- Drives the cam of an indexing drive from either end, at 180 turns a minute.
- Positions are along the axis from the case's middle, in mm.
- Cam: 19 bore, from −19.25 to +17.5, with a 6 × 6 × 28 key. It needs a stop at +17.5; a bearing presses on its other end.
- Two tapered roller bearings, 17 bore, cones 12 wide, with their backs at ±19.25. They go on from the ends.
- Lip seals for a 16 shaft touch between 39.5 and 44.5 on each side.
- Hubs of 14 bore, up to 30 long, fit outside the case, whose sides are at ±45. Keys 5 × 5 × 25.
- Load: 6.5 N m, and 650 N of thrust either way.
- Oil inside, dust outside. Room over both ends: 180.
- 600 a year.

Torque enters through a 14 mm keyed end. Counting only the 11 mm left under the keyway, torsion is 16 · 6,500 / (π · 11³) = 25 MPa. Tempered 42CrMo4 carries that easily, but at about 30 HRC it is too soft for the seal tracks, which need 55 HRC with dust outside. The shaft is turned from bar, its keyways are milled, the seal tracks are induction-hardened to at least 55 HRC, and then tracks and seats are ground.

Diameters rise from each end: 14 for the hub, 16 for the seal, 17 for the bearing. The cones therefore pass over the seal tracks without scratching them. A 2.5 mm taper leads each seal up from 14 to 16 at 22°; seals want 15 to 25°. A 1 mm taper would stand at 45°, which can fold or cut the lip. The taper runs outward from 45, clear of the seal's track, and leaves 32.5 mm for the hub.

A 24 mm collar, 1.75 mm wide, stands between cam and cone. It stops the cam and backs the bearing, so bearing preload clamps the cam without a nut. The cam seat is 0.02 mm oversize for a warm fit. Each end is 32.5 mm long, which takes the 30 mm hub and keeps the shaft at 160 mm overall.

CAD program (build123d, mm):

```python
"""Input shaft. Both ends take a 14 mm hub with a DIN 6885 key. The cones pass clear over the seals' tracks."""

from build123d import *

WIDTH = 90
SIDE = WIDTH / 2
BEARING_30203 = (17, 40, 13.25, 12, 11)  # ISO 355: bore, outside, width, cone, cup
INPUT_SEAL = (16, 28, 7)
DRIVE_KEY = (5, 25, 3)  # DIN 6885: width and height, length, depth in the shaft
CAM_KEY = (6, 28, 3.5)
TIGHT = 0.02
CONE_FIT = 0.014
CHAMFER = 1
SUNK = 0.5
HOLDER_X = SIDE - SUNK
RING_L = 12
INPUT_L, END_D, END_L = 160, 14, 32.5
LEAD_IN = 2.5  # length of the taper up to a seal's track: 22 degrees, to spare the lip
JOURNAL_D, SMALL_CUP_D, SMALL_W = BEARING_30203[:3]
TRACK_D, TRACK_X, CONE_X = INPUT_SEAL[0], HOLDER_X - RING_L + 1, HOLDER_X - RING_L - SMALL_W
CAM_SEAT_D = 19
COLLAR_D = 24
CAM_W = 35


def section(*corners):
    """Half section of a round piece from (diameter, z) corners; a third number chamfers that corner."""
    with BuildSketch(Plane.XZ) as half:
        with BuildLine():
            Polyline([(d / 2, z) for d, z, *_ in corners], close=True)
        make_face()
        for d, z, *size in corners:
            if size:
                chamfer(half.vertices().sort_by_distance((d / 2, z, 0))[0], size[0])
    return half.sketch


INPUT_END = [(END_D, INPUT_L / 2, CHAMFER), (END_D, INPUT_L / 2 - END_L), (TRACK_D, INPUT_L / 2 - END_L - LEAD_IN),
             (TRACK_D, TRACK_X), (JOURNAL_D + CONE_FIT, TRACK_X - CHAMFER)]
INPUT_COLLAR = [(JOURNAL_D + CONE_FIT, CONE_X), (COLLAR_D, CONE_X), (COLLAR_D, CAM_W / 2)]
INPUT_SEAT = [(CAM_SEAT_D + TIGHT, CAM_W / 2), (CAM_SEAT_D + TIGHT, 2.5 - CONE_X), (JOURNAL_D + CONE_FIT, 0.5 - CONE_X)]

with BuildPart() as shaft:
    other_end = [(d, -z, *rest) for d, z, *rest in reversed(INPUT_END)]
    revolve(section((0, INPUT_L / 2), *INPUT_END, *INPUT_COLLAR, *INPUT_SEAT, *other_end, (0, -INPUT_L / 2)), Axis.Z)
    width, length, depth = DRIVE_KEY
    with BuildSketch(Plane.YZ.offset(END_D / 2 - depth)):
        with GridLocations(0, INPUT_L, 1, 2):
            SlotOverall(2 * length, width - TIGHT, rotation=90)
    extrude(amount=width, mode=Mode.SUBTRACT)
    width, length, depth = CAM_KEY
    with BuildSketch(Plane.YZ.offset(CAM_SEAT_D / 2 - depth)):
        SlotOverall(length, width - TIGHT, rotation=90)
    extrude(amount=width, mode=Mode.SUBTRACT)

result = shaft.part
```
